- Holds a suction fan softly in its round box: one piece above the fan and one below, 3,000 a year.
- Fan: 0.58 kg, rim 90 mm diameter and 45 mm high, running near 40,000 rpm. Outlet holes in its lower face reach out to 71 mm diameter. Its intake is in the upper face.
- Box: bore 110 mm at the ledge, widening to 112 mm at the shelf. The lower piece stands on a ledge whose opening is 92 mm across.
- Above: a flat steel shelf, 63 mm over the ledge. Air enters the fan through it.
- Suction: up to 20 kPa between shelf and fan. No air may leak in around the fan, and the suction pulls the fan upward with about 95 N.
- Warm, dusty air.

The fan leaves 9 mm above and below, so a ring with a 9 mm seat fits both ends and one mould makes both. EPDM stands the warm air and is soft enough to keep the whine out of the box.

A 7 mm deep collar locates the fan. Its bore is 89.4 mm, so it grips the 90 mm rim. The outside is 109.8 mm and drops into the box. The upper ring has about 1 mm of room all round, as the box is wider there; its grip on the shelf keeps it in place. The 72 mm opening just clears the fan's outlet holes.

Below, the fan's rim is smaller than the ledge's opening, so the rubber between them carries the weight in shear, which is softer than squeezing it.

Above, suction presses the fan against the ring, which helps the seal. A 1.5 mm bead on the flat face touches the shelf first and is squeezed flat, 14 % of the height there. On the lower ring the bead hangs free inside the ledge and does no harm.

The model, in CadQuery:

```python
"""Fan mount."""

import cadquery as cq

COVE = 1.5
FAN_D = 90
FAN_Z = (232, 277)
FAN_BOX_R = 55
FAN_STEP = 223
MOUNT_BEAD = 1.5

seat = FAN_Z[0] - FAN_STEP

# half of the round piece, as (radius, z), revolved about z
mount = (
    cq.Workplane("XZ")
    .moveTo(36, 0)
    .lineTo(38, 0)
    .lineTo(38.8, -MOUNT_BEAD)  # the upper mount's bead seals on the shelf
    .lineTo(39.2, -MOUNT_BEAD)
    .lineTo(40, 0)
    .lineTo(FAN_BOX_R - 0.1 - COVE, 0)
    .tangentArcPoint((FAN_BOX_R - 0.1, COVE), relative=False)
    .lineTo(FAN_BOX_R - 0.1, seat + 7)
    .lineTo(FAN_D / 2 - 0.3, seat + 7)
    .lineTo(FAN_D / 2 - 0.3, seat)
    .lineTo(36, seat)
    .close()
    .revolve(360, (0, 0), (0, 1))
)

result = mount
```
